A children's toy is started and paused by one large button on top of its head. A single switch lies under the button's centre. Heights are from the top of that switch, unpressed.

- The switch closes at 3.5 N, moves 0.25 mm, and has a knob of 3.5 mm diameter.
- The hole in the head measures 24.9 × 24.4 mm with 8.7 mm corners at the top and widens slightly downward. Its guide ends 2.5 mm above the datum; the head's crown is at 10 mm.
- The button must stay in when the toy is turned over, and tolerances must never hold the switch down.
- Below the guide, nothing may reach more than 15 mm to either side of the centre.
- Fingers should find it without looking.
- 100,000 a year are needed.

A press anywhere on the face has to reach one small switch, so the button is a hollow cap with a central stem. The stem is 3 mm across at its tip, inside the knob's 3.5 mm, and ends at the switch's top. The cap is injection-moulded ABS with 1.3 mm side walls and a 1.6 mm crown.

It measures 24.5 × 24 mm, which leaves 0.2 mm all round in the hole. Its crown stands 0.8 mm above the head's, so a finger feels it, and the edge is rounded to 0.6 mm.

A flange stands out 1.2 mm from the wall and is 1.2 mm thick; the guide's lower end traps it. At rest there is 0.4 mm between them. Without that gap, a flange moulded slightly high would bear on the guide and hold the switch down. The mould parts under the flange, where no seam shows, and the inside corner under the crown is rounded to 0.7 mm.

The part in CadQuery (millimetres):

```python
"""Large button. Heights are the toy's own: the top of the unpressed switch, from which the brief counts, lies at z = 127."""

import math
import cadquery as cq

DRAFT = 0.7
SLOPE = math.tan(math.radians(DRAFT))
CROWN_Z = 137
BUTTON_Y, BUTTON_PROUD, BUTTON_EDGE = -1.5, 0.8, 0.6
BIG_W, BIG_L, BIG_R = 24.5, 24, 8.5
BUTTON_WALL = 1.3
BUTTON_SEAT = 129.5
BUTTON_FLANGE = 1.2
BUTTON_STEM = 3
BUTTON_INSIDE_R = 0.7  # between the large cap's wall and its crown
BUTTON_FREE = 0.4  # above the flange, so that no stack of tolerances holds a switch down
BUTTON_LOW = BUTTON_SEAT - BUTTON_FREE - BUTTON_FLANGE
SWITCH_H = 5
BOARD_T = 1.6
KEYS_Z = 120.4
SWITCH_TOP = KEYS_Z + BOARD_T + SWITCH_H


def peg(d, root, tip):
    """A round post or core pin along z: d across at its tip, and drafted from its root."""
    height = root - tip
    return cq.Workplane(
        obj=cq.Solid.makeCone(d / 2, d / 2 + height * SLOPE, height, cq.Vector(0, 0, tip))
    )


def button_prism(grow, root, tip):
    """A button's outline, grown all round at its tip and drafted from its root."""
    outlines = [
        cq.Sketch()
        .rect(BIG_W + 2 * more, BIG_L + 2 * more)
        .vertices()
        .fillet(BIG_R + more)
        .moved(cq.Location((0, 0, z)))
        for z, more in ((root, grow + abs(tip - root) * SLOPE), (tip, grow))
    ]
    return cq.Workplane("XY").placeSketch(*outlines).loft(ruled=True)


def button(crown):
    """A hollow cap under its crown, with a flange that the head traps and a stem that presses the switch."""
    low = BUTTON_LOW
    hollow = (
        button_prism(-BUTTON_WALL, low - 1, CROWN_Z + 2)
        .intersect(crown.translate((0, 0, -BUTTON_WALL - 0.3)))
        .faces(">Z")
        .edges()
        .fillet(BUTTON_INSIDE_R)
        .cut(peg(BUTTON_STEM, CROWN_Z + 2, low - 2))
    )
    return (
        button_prism(0, low, CROWN_Z + 2)
        .intersect(crown)
        .faces(">Z")
        .edges()
        .fillet(BUTTON_EDGE)
        .union(button_prism(BUTTON_WALL, low, low + BUTTON_FLANGE))
        .cut(hollow)
        .union(peg(BUTTON_STEM, low + 1, SWITCH_TOP))
    )


radius = 105  # of its crown, as the head's
crown = cq.Workplane("XZ", origin=(0, -BUTTON_Y, CROWN_Z + BUTTON_PROUD - radius)).sphere(radius)

result = button(crown)
```
